Needed: 504 identical links a year for a walk-on floor that rolls along two curved tracks. Each link spans 1,820 mm between the tracks and follows the next at 212 mm. A bought roller at each end has an M16 x 1.5 stud, 33 mm long, and a sleeve, 20 mm across and 15.5 mm long, on which the neighbouring link turns. The axles run 30 mm below the walking surface. Neighbours fold up to 19 degrees toward that surface and 43 away from it. People put 1.5 kN on any link, and the drive pushes up to 7.5 kN through each end. On level floor no gap may exceed 8 mm.

Length and number both point to an extrusion: one die gives hinge, tread and stiffness together. The section is 60 mm deep with two cells and 4 mm walls. With 1.5 kN at mid-span the moment is 683 N m, the stress about 11 MPa and the sag about 1.5 mm.

One edge is a round nose whose bore is opened and tapped at both ends for the roller studs. The other edge carries the lug, reamed to turn on the sleeve. The router removes the lug strip except for 15 mm at each end, and shortens the nose to fit between the next link's lugs.

A thin lip of the tread stays over the hinge and leaves a 6 mm gap between the lugs. When the links fold toward the tread, the nose's corner passes beneath the lip, so the gap can be small without the edges meeting.

The floor is closed over the lugs too. With a lug of 20 mm radius, and the nose's ends cut away at full height, the tread would be missing there for 68 mm along the track and 15.5 mm across, and 12 mm of that length would be open right down past the lug: more than the 8 mm allowed, and enough for a finger. So the lug's radius is 30 mm, which brings its top level with the tread. A square corner would rise as the links fold down under the floor's threshold, and strike it; a round one doesn't rise. At the nose's ends the router leaves the 4 mm tread up to 18 mm from the axle, and cuts back to 32 mm only below it. That leaves 5 mm from the tread's upper edge to the lug, and 1.6 mm from its lower edge for the lug to turn in. The cutter leaves a 10 mm radius in the tread's inner corner, so 6 mm is chamfered off the lug's round edge beside the nose to pass it.

CAD program (FreeCAD, mm):

```python
"""Slat."""

import FreeCAD as App
import Part
from FreeCAD import Vector
import math

BAND = (-730, 1090)  # the slats' ends
SLAT_L = BAND[1] - BAND[0]
SLAT_PITCH, SLAT_HALF, SLAT_GAP, TREAD_GAP, SLAT_WALL, LUG_R, LUG_L, END_PLAY, CUTTER_R = 212, 30, 12, 6, 4, 30, 15, 0.5, 10
LUG_CHAMFER, NOSE_CUT = 6, (18, 32)  # the nose's ends are cut back to so far from the axle: in the tread, and below it
STUD = 16
SLEEVE = 20


def rounded(w, h, r, x=0, y=0):
    dx, dy = w / 2 - r, h / 2 - r
    centres = [(x + dx, y + dy), (x - dx, y + dy), (x - dx, y - dy), (x + dx, y - dy)]
    arcs = [Part.makeCircle(r, Vector(cx, cy, 0), Vector(0, 0, 1), 90 * i, 90 * i + 90) for i, (cx, cy) in enumerate(centres)]
    edges = []
    for a, b in zip(arcs, arcs[1:] + arcs[:1]):
        edges += [a, Part.makeLine(a.valueAt(a.LastParameter), b.valueAt(b.FirstParameter))]
    return Part.Face(Part.Wire(edges))


def polygon(points):
    return Part.Face(Part.makePolygon([*points, points[0]]))


def disc(d, x=0, y=0):
    return Part.Face(Part.Wire(Part.makeCircle(d / 2, Vector(x, y, 0))))


SLAT_BACK = SLAT_HALF + SLAT_GAP  # from an axle to the next slat's wall
NOSE_HALF = SLAT_L / 2 - LUG_L - END_PLAY
LUG_BORE, PORT_BORE, PORT_DEPTH = SLEEVE + 0.03, STUD - 1.5, 26


def slat_section():
    """Lug on the origin, nose one pitch along x, tread on top."""
    h, inner = SLAT_HALF, SLAT_HALF - SLAT_WALL
    nose, mid = SLAT_PITCH + h, h * math.sqrt(0.5)
    lug_top, lug_bottom = Vector(0, LUG_R, 0), Vector(0, -LUG_R, 0)
    nose_bottom, nose_front, tread_edge = Vector(SLAT_PITCH, -h, 0), Vector(nose, 0, 0), Vector(nose, h, 0)
    outline = Part.Wire([
        Part.Arc(lug_top, Vector(-LUG_R, 0, 0), lug_bottom).toShape(),
        Part.makeLine(lug_bottom, nose_bottom),
        Part.Arc(nose_bottom, Vector(SLAT_PITCH + mid, -mid, 0), nose_front).toShape(),
        Part.makeLine(nose_front, tread_edge),
        Part.makeLine(tread_edge, lug_top),
    ])
    cell = (SLAT_PITCH - SLAT_BACK - h) / 2
    holes = [disc(LUG_BORE), disc(PORT_BORE, SLAT_PITCH)]
    for k in (0, 1):
        holes.append(rounded(cell, 2 * inner, 5, SLAT_BACK + (k + 0.5) * (cell + SLAT_WALL) + SLAT_WALL / 2))
    return Part.Face(outline).cut(holes)


def slat_notches(back, cut):
    """Seen on the tread: the lug strip goes as far as back, but for its ends, and the nose's ends go as far as cut from their axle."""
    nose, half = SLAT_PITCH + SLAT_HALF, SLAT_L / 2
    faces = [rounded(100, SLAT_L - 2 * LUG_L, CUTTER_R, back - 50)]
    for k in (-1, 1):
        faces.append(rounded(100, 50, CUTTER_R, SLAT_PITCH + 50 - cut, k * (NOSE_HALF + 25)))
        faces.append(polygon([Vector(nose - 10, k * NOSE_HALF, 0), Vector(nose + 5, k * (NOSE_HALF - 15), 0), Vector(nose + 5, k * half, 0)]))
    return faces


def make_slat():
    """The tread closes the hinge to a gap that takes no finger: by its lip between the lugs, and by its other edge over them."""
    under, lug_y = SLAT_HALF - SLAT_WALL, SLAT_L / 2 - LUG_L
    section = slat_section().rotated(Vector(0, 0, 0), Vector(1, 0, 0), 90)
    slat = section.translated(Vector(0, -SLAT_L / 2, 0)).extrude(Vector(0, SLAT_L, 0))
    slat = slat.cut([f.translated(Vector(0, 0, -2 * SLAT_HALF)).extrude(Vector(0, 0, 4 * SLAT_HALF))
                     for f in slat_notches(SLAT_HALF + TREAD_GAP, NOSE_CUT[0])])
    slat = slat.cut([f.translated(Vector(0, 0, under)).extrude(Vector(0, 0, -2 * SLAT_HALF))
                     for f in slat_notches(SLAT_BACK, NOSE_CUT[1])])
    for k in (-1, 1):
        slat = slat.cut(Part.makeCylinder(STUD / 2, PORT_DEPTH, Vector(SLAT_PITCH, k * NOSE_HALF, 0), Vector(0, -k, 0)))
        # The lug's round edge is chamfered, to pass the cutter's radius in the next slat's tread
        edge = [Vector(0, k * (lug_y - 1), LUG_CHAMFER + 1 - LUG_R), Vector(0, k * (lug_y - 1), -LUG_R - 1), Vector(0, k * (lug_y + LUG_CHAMFER + 1), -LUG_R - 1)]
        slat = slat.cut(polygon(edge).revolve(Vector(0, 0, 0), Vector(0, 1, 0), 180))
    return slat.removeSplitter()


result = make_slat()
Part.show(result)
```
